This link joins a robot's shoulder to its elbow, 680 mm above. Datum: shoulder axis; y runs outward from the robot's mid-plane; angles run from the rear through up, with the arm upright. Forward is positive.

- Shoulder reducer: face y = 84, pilot 140, twelve M10 on a 112 circle, a 10 mm dowel on the same circle at 0°; 2,500 N·m peak.
- Elbow reducer: face y = 96, pilot 112, twelve M8 on 72, an 8 mm dowel on a 96 circle at 270°; 1,020 N·m.
- Shoulder pads, fixed: radius 106, y 59.5 to 97.5, faces at 6° and 278°, 19 kN. Meet them 2° beyond −60° and +140°.
- Elbow pads, turning with the elbow: radius 94.5, y 78 to 102, faces at 80° and 140° at its zero, 11.4 kN. Meet them 2° beyond −170° and +80°.
- The elbow's other parts sweep past up to y = 101, but within radius 85 of its axis only to y = 91, and from there to radius 103, where the lug passes, to y = 75.
- The shoulder reducer's case reaches y = 79, its screw heads y = 84 between radius 81 and 94, and its flange radius 94.5. Outside that, where the lug passes, the shoulder ends at y = 58.
- Gauge pins of 5 mm set the zeros: the shoulder's at radius 105 and 90°, the elbow's at radius 95 and 258°.
- Two cables, 12 and 9 mm, enter on the shoulder axis from outside and leave on the elbow's. Between them a clamp sits inside the outer wall, 230 mm above the shoulder axis, on two M5 screws 28 apart.

Hosed down; 400 yearly.

The cables run inside, and the shoulder motor lifts this link, so it is a hollow A356 sand casting with 7 mm walls, milled down to 3.9 where the gate was, under the shoulder. The core is held through two openings in the outer side, 136 and 92 mm across. Through these the reducer screws are driven later, and sheet covers close them.

The beam starts at y = 104, clear of the elbow's sweep, and only the two hubs and the stop lugs reach further in. It is 180 mm wide at the shoulder and 112 at the waist. Taking the whole 2,500 N·m there, a box of 112 x 85 has a section modulus of about 78,000 mm³, so the stress is 32 MPa.

Cast lugs meet the pads. At the shoulder the lug runs from 6 + 62 = 68° to 278 − 142 = 136°. At the elbow it runs from 140 + 82 = 222° to 80 − 172 = −92°, that is 268°.

The elbow lug's front end stands up to 8 mm outside the beam's side. If it stopped at y = 115, it would lock the sand between there and the parting at y = 150, so it is carried back to the parting. The sides of both lugs have the beam's 1° of draft, so that they leave the sand cleanly. The lugs have their full size at y = 104 and lose less than 1 mm a side toward their tips, so they stay within the room that the neighbours leave them, and the pads meet them near the root first.

CAD program (FreeCAD, mm):

```python
"""Lower arm, about the shoulder axis: x runs to the rear, z up."""

import FreeCAD as App
import Part
from FreeCAD import Vector
import math

LOWER_ARM = 680
STOCK = 3  # on the machined faces of castings
LEAD = 0.5  # lead-in chamfer
PITCH = {3: 0.5, 4: 0.7, 5: 0.8, 6: 1, 8: 1.25, 10: 1.5, 16: 2}  # ISO 261 coarse
CLEAR = {3: 3.4, 4: 4.5, 5: 5.5, 6: 6.6, 8: 9, 10: 11}  # ISO 273 medium
ZERO_PIN = 5  # a gauge pin or blade of this size drops across each joint at its zero
PORT_PITCH = 1
PORT_THREAD = 10


def top(x=0, y=0, z=0):
    return App.Placement(Vector(x, y, z), App.Rotation())


def near(x=0, y=0, z=0):
    return App.Placement(Vector(x, y, z), App.Rotation(Vector(1, 0, 0), 90))


def far(x=0, y=0, z=0):
    return App.Placement(Vector(x, y, z), App.Rotation(Vector(1, 0, 0), -90))


def offset(face, distance):
    return face * App.Placement(Vector(0, 0, distance), App.Rotation())


def polar(r, angle):
    return r * math.cos(math.radians(angle)), r * math.sin(math.radians(angle))


def spots(face, points):
    return [face * App.Placement(Vector(x, y, 0), App.Rotation()) for x, y in points]


def ring(face, d, count):
    """A screw circle: count holes evenly spaced from half a pitch, or one at each angle of a list."""
    angles = count if isinstance(count, list) else [(k + 0.5) * 360 / count for k in range(count)]
    return spots(face, [polar(d / 2, a) for a in angles])


def tangent(face, r, angle):
    """A plane on a circle of the face, with its y outward."""
    x, y = polar(r, angle)
    return face * App.Placement(Vector(x, y, 0), App.Rotation(Vector(0, 0, 1), angle - 90))


def sideways(face):
    """A plane with its x along the face's y, and its z along the face's x."""
    return face * App.Placement(Vector(), App.Rotation(Vector(1, 1, 1), 120))


def flat(face, w, h, over):
    """The tool for a flat, in a list."""
    return [Part.makeBox(w, h, over, Vector(-w / 2, -h / 2, 0)).transformed(face.toMatrix())]


def bore(face, steps, fits=()):
    """The tool for a bore, in a list; steps: (diameter, depth), widest first; depth 0 faces it."""
    line, mouth = [(0, STOCK + 2)], 0
    for d, depth in steps:
        line.append((d / 2 + LEAD * (d in fits), line[-1][1]))
        if d in fits:
            line += [(d / 2 + LEAD, -mouth), (d / 2, -mouth - LEAD)]
        line.append((d / 2, -depth))
        mouth = depth
    return [turned(face, [*dict.fromkeys(line), (0, -mouth)])]


def holes(faces, d, depth, kind="drill", sink=None):
    """The tools for equal holes; kind: drill, ream, tap, port; sink: (diameter, depth)."""
    thread_depth = PORT_THREAD if kind == "port" else depth
    drill_depth = depth + 3 * PITCH[d] if kind == "tap" else depth
    line = [(0, STOCK), (sink[0] / 2, STOCK), (sink[0] / 2, -sink[1]), (d / 2, -sink[1])] if sink else [(0, STOCK), (d / 2, STOCK)]
    line.append((d / 2, -thread_depth))
    if kind in ("tap", "port"):
        thread_pitch = PORT_PITCH if kind == "port" else PITCH[d]
        line += [((d - thread_pitch) / 2, -deep) for deep in (thread_depth, drill_depth)]
    line.append((0, -drill_depth))
    return [turned(face, line) for face in faces]


def turned(face, outline):
    """The solid that an outline of (radius, z) points sweeps about the z of a plane."""
    points = [Vector(r, 0, z) for r, z in outline]
    profile = Part.Face(Part.makePolygon(points + points[:1]))
    return profile.revolve(Vector(), Vector(0, 0, 1), 360).transformed(face.toMatrix())


def rod(face, d, length):
    """A cylinder that stands on a plane, or hangs under it if the length is negative."""
    return Part.makeCylinder(d / 2, abs(length), Vector(0, 0, min(length, 0))).transformed(face.toMatrix())


def arc_lug(face, inner, outer, start, end):
    """The outline of a ring's sector, with rounded corners."""
    r = 3
    turn_in = math.degrees(math.asin(r / (inner + r)))
    turn_out = math.degrees(math.asin(r / (outer - r)))
    line_in = math.sqrt((inner + r) ** 2 - r ** 2)
    line_out = math.sqrt((outer - r) ** 2 - r ** 2)
    middle = (start + end) / 2

    def at(radius, angle):
        x, y = polar(radius, angle)
        return Vector(x, y, 0)

    def corner(a, centre, b):
        way = (a - centre) + (b - centre)
        way.normalize()
        return Part.Arc(a, centre + way * r, b).toShape()

    edges = [
        Part.Arc(at(inner, start + turn_in), at(inner, middle), at(inner, end - turn_in)).toShape(),
        corner(at(inner, end - turn_in), at(inner + r, end - turn_in), at(line_in, end)),
        Part.LineSegment(at(line_in, end), at(line_out, end)).toShape(),
        corner(at(line_out, end), at(outer - r, end - turn_out), at(outer, end - turn_out)),
        Part.Arc(at(outer, end - turn_out), at(outer, middle), at(outer, start + turn_out)).toShape(),
        corner(at(outer, start + turn_out), at(outer - r, start + turn_out), at(line_out, start)),
        Part.LineSegment(at(line_out, start), at(line_in, start)).toShape(),
        corner(at(line_in, start), at(inner + r, start + turn_in), at(inner, start + turn_in)),
    ]
    return Part.Wire(edges).transformed(face.toMatrix())


def cove(face, radius, back=2):
    """The section of a blend in the corner between a plane's x and y; it reaches back into the metal."""
    mid = radius - radius / math.sqrt(2)
    arc = Part.Arc(Vector(radius, 0, 0), Vector(mid, mid, 0), Vector(0, radius, 0)).toShape()
    sides = Part.makePolygon([Vector(0, radius, 0), Vector(-back, radius, 0), Vector(-back, -back, 0), Vector(radius, -back, 0), Vector(radius, 0, 0)])
    return Part.Face(Part.Wire([arc, *sides.Edges])).transformed(face.toMatrix())


def drum_blend(face, drum, radius, start, end, back=2):
    """A blend between a drum and the wall that it stands on, from one angle of the wall's plane to another."""
    foot = tangent(face, drum / 2, start)
    return cove(sideways(foot), radius, back).revolve(face.Base, face.Rotation.multVec(Vector(0, 0, 1)), end - start)


# dowel: diameter, length, circle and angle of a diamond pin, pressed into a link: it clocks the link on its pilot
R2 = dict(output=140, face=26, out_circle=112, out_screw=10, out_screws=12, dowel=(10, 20, 112, 0))
R3 = dict(output=112, face=26, out_circle=72, out_screw=8, out_screws=12, dowel=(8, 16, 96, 90))


def dowel_hole(face, dowel, way=-1):
    """way is 1 in the piece that the dowel's angle is measured on, and -1 in the one that faces it."""
    d, length, circle, angle = dowel
    return holes(ring(face, circle, [way * angle]), d, length / 2 + 1, "ream")


BOND_BOSS = (18, 4)
BOND_SUNK = 2


def bond_hole(face):
    return holes([face], 6, 12, "tap", (BOND_BOSS[0] + 2, BOND_SUNK))


J2_FACE = 58
BLEND = 5
J2_LUG, J2_ZERO_RADIUS = (96.5, 112, 68, 136), 105  # lug: inner and outer radius, from, to
ARM_ROWS = [(0, -90, 90), (94, -89, 80), (180, -89, 56), (260, -88, 40), (340, -85, 33), (410, -80, 33), (480, -75, 37), (550, -70, 45), (620, -68, 61), (LOWER_ARM, -68, 68)]  # height, front, back
ARM_INNER, ARM_PARTING, ARM_OUTER, ARM_OUTER_TOP, ARM_TAPER = 104, 150, 194, 178, (440, 610)
ARM_EDGE, ARM_OUTER_EDGE, ARM_WALL, ARM_DRAFT = 20, 10, 7, 1
J2_HUB, J3_HUB, HUB_SUNK, HUB_FLOOR = 158, 130, 4, 114
J2_DISH, J3_DISH, DISH_FLOOR = 88, 54, 101
J3_FACE = 70
J2_OUTPUT, J3_OUTPUT = J2_FACE + R2["face"], J3_FACE + R3["face"]
J3_LUG, J2_LUG_END, J3_LUG_END = (87, 103, 222, 268), 62, 78
J3_ZERO_RADIUS, J3_ZERO_ANGLE, J2_LUG_HOLES, J3_LUG_HOLES = 95, 258, [75, 105, 120], [232, 245]  # the lugs' threads take extra stops that narrow a range
J3_LUG_END_HOLES = (7, 19)  # in its front end, from its face
J2_COVER = (136, 158, 147)
J3_COVER = (92, 114, 103)
ARM_BOND_HIGH = 8
ARM_CLAMP_AT = (-14, 230)
ARM_CLAMP_PITCH = 28
J2_COVER_FACE, J3_COVER_FACE = far(y=ARM_OUTER), far(0, ARM_OUTER_TOP, LOWER_ARM)
J2_LUG_FACE, J3_LUG_FACE = near(y=J2_LUG_END), near(0, J3_LUG_END, LOWER_ARM)
ARM_BOND = far(0, HUB_FLOOR + ARM_BOND_HIGH, -28)
ARM_CLAMP_FACE = far(ARM_CLAMP_AT[0], ARM_OUTER, ARM_CLAMP_AT[1])
ARM_CLAMP_SCREWS = [(side * ARM_CLAMP_PITCH / 2, 0) for side in (-1, 1)]
TOOLING_HOLES = ring(far(y=HUB_FLOOR), 56, 4) + ring(far(0, HUB_FLOOR, LOWER_ARM), 28, [0, 180])  # hold the casting on the mill
HUB_PORTS = [far(0, HUB_FLOOR, z) for z in (0, LOWER_ARM)]  # let the old grease out, and a key in to the motor shaft's end screw
LOWER_ARM_CUTS = {
    "jig": [holes(TOOLING_HOLES + HUB_PORTS, 8, HUB_FLOOR - DISH_FLOOR + 1, "port"),
            holes([top(0, ARM_INNER - 6, J2_LUG[1])], 6, 8, "tap"),
            holes([sideways(tangent(offset(J3_LUG_FACE, -deep), J3_ZERO_RADIUS, J3_LUG[2])) for deep in J3_LUG_END_HOLES], 4, 6, "tap")],
    "hubs": [bore(near(y=J2_OUTPUT - HUB_SUNK), [(J2_HUB + 6, 0), (R2["output"], HUB_SUNK)], (R2["output"],)),
             bore(near(0, J3_OUTPUT - HUB_SUNK, LOWER_ARM), [(J3_HUB + 6, 0), (R3["output"], HUB_SUNK)], (R3["output"],)),
             dowel_hole(near(y=J2_OUTPUT), R2["dowel"]), dowel_hole(near(0, J3_OUTPUT, LOWER_ARM), R3["dowel"]),
             holes(ring(J2_LUG_FACE, 2 * J2_ZERO_RADIUS, [90]) + ring(J3_LUG_FACE, 2 * J3_ZERO_RADIUS, [J3_ZERO_ANGLE]), ZERO_PIN, 10, "ream"),
             holes(ring(J2_LUG_FACE, 2 * J2_ZERO_RADIUS, J2_LUG_HOLES) + ring(J3_LUG_FACE, 2 * J3_ZERO_RADIUS, J3_LUG_HOLES), 6, 12, "tap")],
    "covers": [bore(J2_COVER_FACE, [(J2_COVER[1] + 4, 0)]),
               bore(J3_COVER_FACE, [(J3_COVER[1] + 4, 0)]),
               holes(ring(J2_COVER_FACE, J2_COVER[2], 6) + ring(J3_COVER_FACE, J3_COVER[2], 6), 4, 8, "tap"),
               holes(ring(far(y=HUB_FLOOR), R2["out_circle"], R2["out_screws"]), CLEAR[R2["out_screw"]], HUB_FLOOR - J2_OUTPUT + 1, sink=(21, 4)),
               holes(ring(far(0, HUB_FLOOR, LOWER_ARM), R3["out_circle"], R3["out_screws"]), CLEAR[R3["out_screw"]], HUB_FLOOR - J3_OUTPUT + 1, sink=(17, 2)),
               holes(spots(ARM_CLAMP_FACE, ARM_CLAMP_SCREWS), CLEAR[5], ARM_WALL + 1, sink=(11, 1.5)),
               bond_hole(ARM_BOND),
               flat(far(0, ARM_PARTING - 2, ARM_ROWS[0][1] - 7), 90, 20.2, 50)],  # where the casting's gate was
}


def upright_spline(points):
    """A curve through the points that starts and ends along z."""
    curve = Part.BSplineCurve()
    curve.interpolate(Points=points, InitialTangent=Vector(0, 0, 1), FinalTangent=Vector(0, 0, 1))
    return curve.toShape()


def arm_outline(y, inset):
    front = [Vector(x + inset, y, z) for z, x, _ in ARM_ROWS]
    back = [Vector(x - inset, y, z) for z, _, x in ARM_ROWS]
    ahead, behind = upright_spline(front), upright_spline(back)
    bottom = Part.Arc(front[0], Vector(0, y, ARM_ROWS[0][1] + inset), back[0]).toShape()
    crown = Part.Arc(front[-1], Vector(0, y, LOWER_ARM + ARM_ROWS[-1][2] - inset), back[-1]).toShape()
    return Part.Wire([ahead, crown, behind, bottom])


def arm_beam(wall):
    """The beam, drafted both ways from its parting; with a wall, the room inside it."""
    lean = math.tan(math.radians(ARM_DRAFT))
    beam = Part.makeLoft([arm_outline(y, wall + lean * abs(y - ARM_PARTING)) for y in (ARM_INNER + wall, ARM_PARTING, ARM_OUTER + 5)], True, True)
    low, high = ARM_OUTER - wall, ARM_OUTER_TOP - wall
    bend = upright_spline([Vector(-120, low, ARM_TAPER[0]), Vector(-120, high, ARM_TAPER[1])])
    sides = Part.makePolygon([Vector(-120, y, z) for y, z in ((high, ARM_TAPER[1]), (high, LOWER_ARM + 100), (low + 30, LOWER_ARM + 100), (low + 30, -100), (low, -100), (low, ARM_TAPER[0]))])
    beam = beam.cut(Part.Face(Part.Wire([bend, *sides.Edges])).extrude(Vector(240, 0, 0))).Solids[0]
    beam = beam.makeFillet(ARM_EDGE - wall, [e for e in beam.Edges if e.CenterOfMass.y < ARM_INNER + wall + 0.01])
    # the outer rim, without the straight lines across the bend
    return beam.makeFillet(ARM_OUTER_EDGE - wall / 2, [e for e in beam.Edges if e.BoundBox.YMin > ARM_PARTING + 5 and e.BoundBox.ZLength > 0.1])


def lug_outline(y, z, inner, outer, start, end):
    """A lug's sector, of full size at the beam's inner face; it widens toward the parting by the beam's draft."""
    inset = math.tan(math.radians(ARM_DRAFT)) * (ARM_INNER - y)
    turn = math.degrees(inset / inner)
    return arc_lug(near(0, y, z), inner + inset, outer - inset, start + turn, end - turn)


def lower_arm_outside():
    arm = arm_beam(0)
    for z, d, dish, output, row in ((0, J2_HUB, J2_DISH, J2_OUTPUT, ARM_ROWS[0]), (LOWER_ARM, J3_HUB, J3_DISH, J3_OUTPUT, ARM_ROWS[-1])):
        arm = arm.fuse(turned(far(z=z), [(0, DISH_FLOOR), (dish / 2 - 4, DISH_FLOOR), (dish / 2, output - HUB_SUNK - STOCK), (d / 2 - 1, output - HUB_SUNK - STOCK), (d / 2, ARM_INNER - 8),
                                         (row[2] - 2, ARM_INNER - 2 + 6 * bool(z)), (row[2] - 1.5, ARM_INNER + ARM_EDGE), (0, ARM_INNER + ARM_EDGE)]))
    for z, lug, end in ((0, J2_LUG, J2_LUG_END), (LOWER_ARM, J3_LUG, J3_LUG_END)):
        arm = arm.fuse(Part.makeLoft([lug_outline(y, z, *lug) for y in (end, ARM_PARTING)], True, True))  # the core clears what lies in the hollow
        arm = arm.fuse(Part.makeLoft([lug_outline(y, z, lug[0] - 32, lug[0] + 8, lug[2] + 1, lug[3] - 1) for y in (ARM_INNER - 9, ARM_INNER + 11)], True, True))  # ties the lug to the hub
    arm = arm.fuse(drum_blend(near(y=ARM_INNER + 0.2), 2 * J2_LUG[1] - 0.4, BLEND, J2_LUG[2] + 2, J2_LUG[3] - 6, 8))
    for face, cover in ((J2_COVER_FACE, J2_COVER), (J3_COVER_FACE, J3_COVER)):
        arm = arm.fuse(Part.makeCone(cover[1] / 2, cover[1] / 2 - 0.5, STOCK + 1).transformed(offset(face, -1).toMatrix()))
    return arm.removeSplitter()


def lower_arm_core():
    """The hollow that the harness runs in, printed through both covers' openings"""
    core = arm_beam(ARM_WALL)
    for face, cover, reducer in ((J2_COVER_FACE, J2_COVER, R2), (J3_COVER_FACE, J3_COVER, R3)):
        core = core.cut(rod(offset(face, 1), cover[1] + 30, -14))
        core = core.cut(rod(far(0, HUB_FLOOR, face.Base.z), reducer["output"] + 6, -10))
        core = core.fuse(rod(offset(face, 28), cover[0], -50))
    return core.cut(rod(ARM_BOND, BOND_BOSS[0], -ARM_BOND_HIGH - 1)).removeSplitter()


arm = lower_arm_outside().cut(lower_arm_core())
for tools in sum(LOWER_ARM_CUTS.values(), []):
    arm = arm.cut(tools)

result = arm.removeSplitter()
Part.show(result)
```
